Three of these go into each gripper, 1,800 a year, each carrying a finger 6 mm outward and back in a slot 17 mm wide and 9 high under lips 11 apart, in dry, slightly dusty air. With radii from the gripper's axis when closed and heights from the sole, the finger needs M4 threads at 15.25 and 28.25 mm and a 4 mm pin at 21.75, on a seat at 13 reaching in to 11.75; a cover lies at 14.97 inside that radius, and a switch target takes two M2.5 screws 9 apart in the outer end, 2.5 up. The drive is a rising T-hook, 7.8 wide and 2.94 thick on a 3.8 neck, dropped in from above at assembly with the jaws 8.8 mm out, whose outer flank slopes 40° from the axis, in line with radius 17 at the sole but cut off upright at radius 14; it presses with 503 N, while the finger returns up to 220 N at 30 mm or 189 N at 56 mm above its seat.

Sliding under a tipping load, with threads in frequent use and no shelter from the air, calls for hard stainless steel. I mill the jaw from 420 flat bar, harden it, and grind the faces that slide or seat the finger.

The foot is 16.95 by 8.95 mm, 0.05 under its slot each way. A relief 0.8 wide and 0.2 deep beside the 10.5 mm neck keeps the lip's edge free.

The nose reaches to 4 mm from the axis. Its sides are cut back so that closed neighbours stay 1 mm apart. In it lies a sloping T-groove, 8.2 wide and 3 deep, behind lips 2.5 mm thick. A chamfered notch in the top lets the hook drop in.

The inner M4 thread is 6 mm deep; its drill stops 0.9 mm short of the groove. The outer one runs through into a channel 4 mm wide, which gives the switch target room.

The part in FreeCAD (millimetres):

```python
"""Jaw."""

import math
import FreeCAD as App
import Part
from FreeCAD import Vector

JAWS = 3
RAMP_ANGLE = 40  # from the axis: the wedge gains force by 1.19
EDGE = 0.3  # broken edges
DRILL_POINT, SINK_ANGLE = 140, 90
PITCH = {2.5: 0.45, 3: 0.5, 4: 0.7, 5: 0.8}  # ISO metric coarse
SLOT_W = 17
SLOT_H = 9
JAW_CLOSED_D, JAW_NECK_W, JAW_H, FINGER_FACE_L = 63.5, 10.5, 13, 20
GUIDE_PLAY = 0.05  # the slot's coat takes half of it; each jaw is ground to suit its slot
UNDERCUT_W, UNDERCUT_DEPTH = 0.8, 0.2  # grinding relief along each shoulder, under the edge of the body's lip
NOSE_H = 14.8  # just under the cover
NOSE_R, NOSE_GAP = 4, 1  # the gap lies between two closed jaws
FINGER_M, FINGER_PITCH, FINGER_PIN_D, FINGER_MOUTH_D = 4, 13, 4, 4.6  # two M4 screws and an ISO 2338 pin a finger
FINGER_THREAD_DEPTH, FINGER_DRILL_DEPTH = 6, 7.5
FINGER_PIN_DEPTH, PIN_DRILL_D, PIN_DRILL_DEPTH = 5, 3.8, 5.5  # reamed H8 before hardening
CHANNEL_W, CHANNEL_H = 4, 5
TARGET_POCKET_D, TARGET_INSET, TARGET_HOLE_D = 5, 1.5, 4.8  # room for a switch target at the channel's mouth
TARGET_M, TARGET_PITCH, TARGET_Z, TARGET_MOUTH_D = 2.5, 9, 2.5, 2.9
CHANNEL_L, TARGET_THREAD_DEPTH, TARGET_DRILL_DEPTH = 11, 5, 6.5
RAMP_R = 17  # where the groove's floor meets the sole
GROOVE_W, GROOVE_T, GROOVE_MOUTH_W, GROOVE_LIP = 8.2, 3, 4.4, 2.5  # slanted T-groove, with room for a grinding wheel
ENTRY_R, ENTRY_CORNER, ENTRY_LEAD = 5.5, 1.2, 0.4
RAMP_SLOPE = math.tan(math.radians(RAMP_ANGLE))
JAW_END_R = JAW_CLOSED_D / 2
JAW_STEP_R = JAW_END_R - FINGER_FACE_L
FINGER_PIN_R = JAW_END_R - FINGER_FACE_L / 2
FINGER_SCREW_R = (FINGER_PIN_R - FINGER_PITCH / 2, FINGER_PIN_R + FINGER_PITCH / 2)
FOOT_W, FOOT_H = SLOT_W - GUIDE_PLAY, SLOT_H - GUIDE_PLAY
HALF_SECTOR = math.radians(180 / JAWS)
NOSE_W = 2 * (NOSE_R * math.tan(HALF_SECTOR) - NOSE_GAP)
NOSE_CORNER_R = (FOOT_W / 2 + NOSE_GAP) / math.tan(HALF_SECTOR)


def both_sides(half):
    """A closed outline from its right half."""
    return [*half, *((-x, y) for x, y in reversed(half))]


def polygon(points):
    """The flat face inside a closed outline."""
    return Part.Face(Part.makePolygon([*points, points[0]]))


def rounded_box(length, width, height, corner, z):
    """A box centred on the z axis, with its bottom at height z and rounded upright edges."""
    box = Part.makeBox(length, width, height, Vector(-length / 2, -width / 2, z))
    upright = [e for e in box.Edges if abs(e.CenterOfMass.z - z - height / 2) < 1e-4]
    return box.makeFillet(corner, upright)


def drilled(d, depth, mouth_d=None, wider=None):
    """The room of a blind hole down from z = 0, with drill point, chamfer and a wider part (size, depth) that is tapped or reamed."""
    wide, wide_depth = wider or (d, None)
    outline = [(0, 0), ((mouth_d or wide) / 2, 0)]
    if mouth_d:
        outline.append((wide / 2, (wide - mouth_d) / 2))
    if wider:
        outline += [(wide / 2, -wide_depth), (d / 2, -wide_depth)]
    outline += [(d / 2, -depth), (0, -depth - d / 2 / math.tan(math.radians(DRILL_POINT / 2)))]
    return polygon([Vector(x, 0, z) for x, z in outline]).revolve(Vector(0, 0, 0), Vector(0, 0, 1), 360)


def tapped(size, thread_depth, drill_depth, mouth_d):
    return drilled(size - PITCH[size], drill_depth, mouth_d, (size, thread_depth))


finger_thread = tapped(FINGER_M, FINGER_THREAD_DEPTH, FINGER_DRILL_DEPTH, FINGER_MOUTH_D)
pin_hole = drilled(PIN_DRILL_D, PIN_DRILL_DEPTH, FINGER_MOUTH_D, (FINGER_PIN_D, FINGER_PIN_DEPTH))
target_thread = tapped(TARGET_M, TARGET_THREAD_DEPTH, TARGET_DRILL_DEPTH, TARGET_MOUTH_D)

# Foot; its corners, cut back to clear the other jaws and chamfered on top, lead it into its slot
half = [(NOSE_R, NOSE_W / 2), (NOSE_CORNER_R, FOOT_W / 2), (JAW_END_R - EDGE, FOOT_W / 2), (JAW_END_R, FOOT_W / 2 - EDGE)]
outline = [(x, -y) for x, y in half] + half[::-1]
jaw = polygon([Vector(x, y, 0) for x, y in outline]).extrude(Vector(0, 0, FOOT_H))
long_edges = [e for e in jaw.Edges if e.Length > FINGER_FACE_L]
leading_edges = [
    e for e in jaw.Edges
    if e.CenterOfMass.z > FOOT_H - EDGE and NOSE_R + EDGE < e.CenterOfMass.x < NOSE_CORNER_R]
jaw = jaw.makeChamfer(EDGE, long_edges + leading_edges)

# Neck, with the finger face and the raised nose that runs under the cover
outline = [(NOSE_R, FOOT_H), (JAW_END_R, FOOT_H), (JAW_END_R, JAW_H), (JAW_STEP_R, JAW_H), (JAW_STEP_R, NOSE_H), (NOSE_R, NOSE_H)]
neck = polygon([Vector(x, -JAW_NECK_W / 2, z) for x, z in outline]).extrude(Vector(0, JAW_NECK_W, 0))
jaw = jaw.fuse(neck).removeSplitter()
jaw = jaw.makeChamfer(EDGE, [e for e in jaw.Edges if e.CenterOfMass.z > NOSE_H - EDGE / 2])
jaw = jaw.makeChamfer(EDGE, [
    e for e in jaw.Edges
    if e.CenterOfMass.x > JAW_END_R - EDGE / 2 and e.CenterOfMass.z > JAW_H - EDGE / 2])
for y in (-JAW_NECK_W / 2 - UNDERCUT_W, JAW_NECK_W / 2):
    jaw = jaw.cut(Part.makeBox(JAW_END_R, UNDERCUT_W, 2 * UNDERCUT_DEPTH, Vector(0, y, FOOT_H - UNDERCUT_DEPTH)))

# Slanted nose with the T-groove for the wedge's hook; its corners are square, as a T-slot cutter leaves them
out = Vector(1, 0, RAMP_SLOPE).normalize()  # out of the wedge
along = Vector(RAMP_SLOPE, 0, -1).normalize()  # down the ramp
start = Vector(RAMP_R, 0, 0) - along * JAW_END_R
face = -GROOVE_T - GROOVE_LIP
outline = both_sides([
    (SLOT_W, face - JAW_H), (SLOT_W, face), (GROOVE_MOUTH_W / 2, face), (GROOVE_MOUTH_W / 2, -GROOVE_T),
    (GROOVE_W / 2, -GROOVE_T), (GROOVE_W / 2, 0)])
groove = polygon([start + Vector(0, x, 0) + out * y for x, y in outline]).extrude(along * (2 * JAW_END_R))
jaw = jaw.cut(groove).removeSplitter()

# Notch with a lead-in, where the groove opens upward
jaw = jaw.cut(rounded_box(2 * ENTRY_R, GROOVE_W, GROOVE_T, ENTRY_CORNER, NOSE_H - GROOVE_T)).removeSplitter()
lead = rounded_box(
    2 * (ENTRY_R + ENTRY_LEAD), GROOVE_W + 2 * ENTRY_LEAD, 3 * ENTRY_LEAD, ENTRY_CORNER + ENTRY_LEAD, NOSE_H - ENTRY_LEAD)
lead = lead.makeChamfer(ENTRY_LEAD, [e for e in lead.Edges if e.CenterOfMass.z < NOSE_H - ENTRY_LEAD + 1e-4])
jaw = jaw.cut(lead).removeSplitter()

# Channel and threads for a switch target
channel_r = JAW_END_R - CHANNEL_L + CHANNEL_W / 2
channel = Part.Wire([
    Part.makePolygon([
        Vector(channel_r, -CHANNEL_W / 2, 0), Vector(JAW_END_R + CHANNEL_W, -CHANNEL_W / 2, 0),
        Vector(JAW_END_R + CHANNEL_W, CHANNEL_W / 2, 0), Vector(channel_r, CHANNEL_W / 2, 0)]),
    Part.Arc(
        Vector(channel_r, CHANNEL_W / 2, 0), Vector(JAW_END_R - CHANNEL_L, 0, 0),
        Vector(channel_r, -CHANNEL_W / 2, 0)).toShape()])
channel = Part.Face(channel).extrude(Vector(0, 0, CHANNEL_H))
pocket = Part.makeCylinder(TARGET_POCKET_D / 2, CHANNEL_H, Vector(JAW_END_R - TARGET_INSET, 0, 0))
jaw = jaw.cut(channel.fuse(pocket).removeSplitter()).removeSplitter()
jaw = jaw.cut(Part.makeCylinder(TARGET_HOLE_D / 2, TARGET_INSET, Vector(JAW_END_R, 0, TARGET_Z), Vector(-1, 0, 0)))
outward = App.Rotation(Vector(0, 0, 1), Vector(1, 0, 0))
for y in (-TARGET_PITCH / 2, TARGET_PITCH / 2):
    jaw = jaw.cut(target_thread.transformed(App.Placement(Vector(JAW_END_R, y, TARGET_Z), outward).toMatrix()))

# Finger mount; the outer thread runs through into the channel
jaw = jaw.cut(finger_thread.translated(Vector(FINGER_SCREW_R[0], 0, JAW_H)))
jaw = jaw.cut(pin_hole.translated(Vector(FINGER_PIN_R, 0, JAW_H)))
top, down = Vector(FINGER_SCREW_R[1], 0, JAW_H), Vector(0, 0, -1)
screw_hole = Part.makeCylinder(FINGER_M / 2, JAW_H - CHANNEL_H + PITCH[FINGER_M], top, down)
sink = Part.makeCone(FINGER_MOUTH_D / 2, 0, FINGER_MOUTH_D / 2 / math.tan(math.radians(SINK_ANGLE / 2)), top, down)
jaw = jaw.cut(screw_hole.fuse(sink)).removeSplitter()

result = jaw
Part.show(result)
```
